- The moving half of a door hinge on a wafer dryer: it carries the door and turns on two fixed pins.
- Datum: middle of the hinge axis.
- Fixed blocks: their inner faces lie 70.5 mm above and below the datum. Each holds a 4 mm pin; the lower one's shoulder carries the door, 70 mm below the datum.
- Plastic bushes run on the pins: 7 mm outside, 11 mm long, with a flange 10 mm across and 1 mm thick that goes between bar and block.
- The door hangs on a flat leaf, 3 mm thick, whose face lies 6.5 mm behind the axis. Three countersunk M4 screws, 8 mm long, come through it from behind, at 0 and ±52 mm.
- Door: 3 kg, centre of mass 164 mm from the axis, swung by hand through 180°.
- The front is in plain view and is wiped with water.
- 200 a year.

Two bushes and a row of threads have to sit in one stiff piece, so the bar is milled from 304, 13 mm square and 138 mm long. With a 1 mm flange at each end it stands on the lower pin's shoulder and leaves 0.5 mm to the upper block.

A 7 mm hole, 12 mm deep, is reamed in each end for a bush, with 3 mm of wall round it. Both are reamed in one jig, because holes out of line would bind on the pins. The bushes' middles are 127 mm apart, so the door loads each sideways with 30 N x 164 / 127 = 39 N. On a 4 mm pin, even 10 mm of contact makes that 39 / (4 x 10) = 1 N/mm², little for plastic.

The M4 threads are blind, 9.5 mm deep. The screws enter 5 mm, and 3.5 mm of metal keeps the visible front closed. The outer threads end 3 mm short of the bush holes. The two long front edges are bevelled 2 mm.

The part in build123d (millimetres):

```python
"""Hinge bar."""

from build123d import *

AXIS_Y, AXIS_Z, TILT = 113.5, 1110, 10
WINDOW_OUT = 9
HINGE_X = -164
HINGE_W = 13
BUSH_D = 7
BUSH_L = 12
LEAF_T = 3
LEAF_V = 69
BAR_SCREW_VS, BAR_BEVEL = (-52, 0, 52), 2
UNDER = (Align.CENTER, Align.CENTER, Align.MAX)
HERE = Location()


def drill(seats, d, depth, place=HERE):
    """Holes from each seat down its axis, in the piece that stands at place."""
    with Locations(*[place.inverse() * s for s in seats]):
        Cylinder(d / 2, depth, align=UNDER, mode=Mode.SUBTRACT)


BOWL = Pos(0, AXIS_Y, AXIS_Z) * Rot(90 - TILT, 0, 0)


def fore(x, v, d):
    """A place in the dryer unit that faces the operator."""
    return BOWL * Pos(x, v, -d)


def aft(x, v, d):
    """A place in the dryer unit that faces the rear; its x runs to the left."""
    return fore(x, v, d) * Rot(0, 180, 0)


FLIP = Rot(180, 0, 0)
DOOR_IN = WINDOW_OUT + LEAF_T
HINGE_OUT = DOOR_IN + HINGE_W / 2
HINGE = fore(HINGE_X, 0, -HINGE_OUT) * Rot(-90, 0, 0)  # z runs up the hinge
BAR_SCREWS = [aft(HINGE_X, v, -WINDOW_OUT) for v in BAR_SCREW_VS]

with BuildPart() as p:
    Box(HINGE_W, HINGE_W, 2 * LEAF_V)
    chamfer(p.edges().filter_by(Axis.Z).group_by(Axis.Y)[0], BAR_BEVEL)
    drill([Pos(0, 0, LEAF_V), FLIP * Pos(0, 0, LEAF_V)], BUSH_D, BUSH_L)
    drill(BAR_SCREWS, 4, 12.5, HINGE)

result = p.part
```
